Needed: the pin on which a cable cutter's feed pawl turns, 30,000 a year.

- It spans the two cheeks of a pressed steel handle. Each cheek is 2 mm thick, and they measure 12.5 mm over their outsides.
- The cheeks' holes are 5.1 mm and open out to 6 mm at the outer faces.
- The pawl between them is 7.5 mm wide with a 5 mm bore, and rocks up to 44° at every stroke.
- The pawl pushes on the pin with up to 7 kN.
- The handle swings between two plates with only 0.2 mm of room on each side, so nothing may stand proud.
- The pin must never work loose, and it need not come out again.
- Occasional oil is all the care it gets.

Bending decides this pin, more than shear. Shear is 7 kN over two sections of 19.4 mm², or 180 MPa. With the load spread over the pawl's width and carried in the middle of each cheek, bending reaches about 980 MPa, more than mild steel bears. So the pin is 42CrMo4, ground to 4.97 mm and induction hardened between the cheeks, which also suits the rocking bore.

With 0.2 mm of room there is no place for a head or a clip. The ends stay soft and are riveted: they swell to fill the 5.1 mm holes and spread into the 6 mm countersinks, flush with the outer faces at 12.5 mm. That locks the pin both ways without another piece. The blank is a plain cropped length, which can be ground centreless before it is set.

The model, in CadQuery:

```python
"""Pawl pin. Its soft ends are riveted flush, and swell to fill the cheeks."""

import cadquery as cq

SHEET = 2
NECK_W = 12.5
PAWL_PIN_D = 5
PAWL_PIN_SINK_D = 6
RUN = 0.03
SLIP = 0.1
LOOSE = 0.4
PAWL_PIN_R = (PAWL_PIN_D - RUN) / 2

r, head, z = (PAWL_PIN_D + SLIP) / 2, PAWL_PIN_SINK_D / 2, NECK_W / 2
end = [(0, z), (head, z), (r, z - head + r), (r, z - SHEET + LOOSE), (PAWL_PIN_R, z - SHEET)]

result = (
    cq.Workplane("XZ")
    .polyline(end + [(x, -y) for x, y in reversed(end)])
    .close()
    .revolve(360, (0, 0), (0, 1))
)
```
